- Joins a swivel castor to the narrow suspension arm above it, on a hospital delivery robot.
- Datum: the castor's swivel axis; x across the robot, y along it.
- Castor below: flat top plate 96 (x) x 70 (y) mm, with four 6.6 mm holes at x ±40, y ±25. Its screws come from below.
- Arm above: 25 mm thick, its underside flat from y −36 to 31, its middle 2.5 mm inboard of the axis in x. It has two M6 threads at y ±22.
- The castor plate must lie flat against this part.
- Load: 320 N laden, taken as 640 N over sills. The wheel touches the floor up to 22 mm from the swivel axis, in any direction.
- Wet-mopped floors.
- 600 a year.

The castor's holes are 80 mm apart and the arm is only 25 mm thick, so a plate has to bridge them. I make it the size of the castor's own plate, 96 x 70 mm with 6 mm corners, from 6 mm mild steel. It is laser-cut, then drilled and tapped in a jig, and zinc plated against mop water.

Four M6 threads take the castor's screws from below, where a key reaches; 6 mm of steel gives them six turns. Two more M6 screws go up into the arm, 2.5 mm off centre. They are countersunk, because the castor plate closes flat over their heads.

At 640 N and 22 + 2.5 mm from the arm's middle the moment is 15.7 N m. Even across the line of the two countersinks, where 43 mm of width is left, that gives 15,700 / (43 × 6² / 6) = 61 MPa, well below the steel's 235 MPa.

The model, in build123d:

```python
"""Castor shoe."""

from build123d import *

SIDES = (-1, 1)
CLEAR = {3: 3.4, 4: 4.5, 5: 5.5, 6: 6.6, 8: 9}  # clearance holes, by thread


def corners(x, y):
    return [(a * x, b * y) for a in SIDES for b in SIDES]


CASTOR_X = 175
CASTOR_PLATE = (96, 70, 4)
CASTOR_HOLE_X = 40
CASTOR_HOLE_Y = 25
CASTOR_HOLES = corners(CASTOR_HOLE_X, CASTOR_HOLE_Y)
GEAR_X, ROCKER_T = 160, 25
ROCKER_X = GEAR_X + ROCKER_T / 2
SHOE_T, SHOE_HOLES = 6, (-22, 22)
UP = (Align.CENTER, Align.CENTER, Align.MIN)
CUT = Mode.SUBTRACT


def disc(d, z0, z1, at=((0, 0),), mode=Mode.ADD):
    with Locations(*[(x, y, z0) for x, y in at]):
        Cylinder(d / 2, z1 - z0, align=UP, mode=mode)


def holes(d, at, z0=-300, z1=300):
    disc(d, z0, z1, at, CUT)


def rounded(w, h, r, at=((0, 0),), plane=Plane.XY):
    with BuildSketch(plane) as sketch:
        with Locations(*at):
            RectangleRounded(w, h, r)
    return sketch.sketch


def countersunk(m, at, z):
    """Through holes for ISO 10642 screws."""
    with Locations(*[(x, y, z) for x, y in at]):
        CounterSinkHole(CLEAR[m] / 2, 1.12 * m + 0.01, counter_sink_angle=90)


SHOE_SINKS = [(ROCKER_X - CASTOR_X, y) for y in SHOE_HOLES]

with BuildPart() as shoe:  # drawn bottom up; it joins a rear castor to its rocker
    extrude(rounded(*CASTOR_PLATE[:2], 6), amount=SHOE_T)
    holes(6, CASTOR_HOLES)
    countersunk(6, SHOE_SINKS, SHOE_T)

result = shoe.part
```
